- Job: ends the travel of a small cart at the left of its track, when the control program fails.
- Datum: the wooden base's top face, on the track's centre line; x along the track from its middle, y back, z up.
- The cart's rubber buffer, 15 mm across, arrives along -x with its axis at y = 13, z = 10.5. It must be met at x = -465.
- Load: 420 N from the buffer, at a crash from 1.5 m/s. The cart also rests lightly on the stop at each start, to find its zero.
- Room: rail feet begin at y = ±25. The cart's bearing blocks ride above them and reach in to y = ±21, from z = 8 up. Between them the cart's underside passes over at z = 21.5. Another block begins at x = -547.5.
- The base is oak, 38 mm thick, and may be drilled.
- Quantity: one a year, for indoor use.

The block has to take 420 N off centre and still let the cart pass above it. A sawn piece of oak, 24 mm along the track, 38 mm wide and 19 mm high, does this and leaves 2.5 mm under the cart and 2 mm to the bearing blocks on each side. It covers all but the outer 1.5 mm of the buffer.

Two 4 mm wood screws stand 22 mm apart across the track. The buffer pushes 13 mm off centre, so the rear screw takes the most: 420 / 2 + 420 x 13 / 22 = 458 N, in shear. The buffer also pushes 10.5 mm above the base and tips the block about its left edge, 12 mm from the screws. This pulls on them, mostly on the rear one, with 420 x 10.5 / 12 = 368 N. With 40 mm screws, 21 mm of thread sits in the base, which in oak holds about 2 kN. The holes are countersunk, so no head stands up into the gap under the cart.

The model, in CadQuery:

```python
"""Stop block."""

import cadquery as cq

CLEAR = {3: 3.4, 4: 4.5, 5: 5.5}
WOOD_SINK = 8  # head of a 4 mm wood screw
STOP_XS, STOP_BLOCK_L, STOP_BLOCK_W, STOP_BLOCK_H = (-465, 451), 24, 38, 19
BLOCK_SCREW_YS = (-11, 11)
STOP_BLOCK_SCREWS = [(STOP_XS[0] - STOP_BLOCK_L / 2, y) for y in BLOCK_SCREW_YS]

result = (
    cq.Workplane("XY")
    .center(STOP_XS[0] - STOP_BLOCK_L / 2, 0)
    .box(STOP_BLOCK_L, STOP_BLOCK_W, STOP_BLOCK_H, centered=(True, True, False))
    .faces(">Z")
    .workplane(origin=(0, 0, STOP_BLOCK_H))
    .pushPoints(STOP_BLOCK_SCREWS)
    .cskHole(CLEAR[4], WOOD_SINK, 90)
)
```
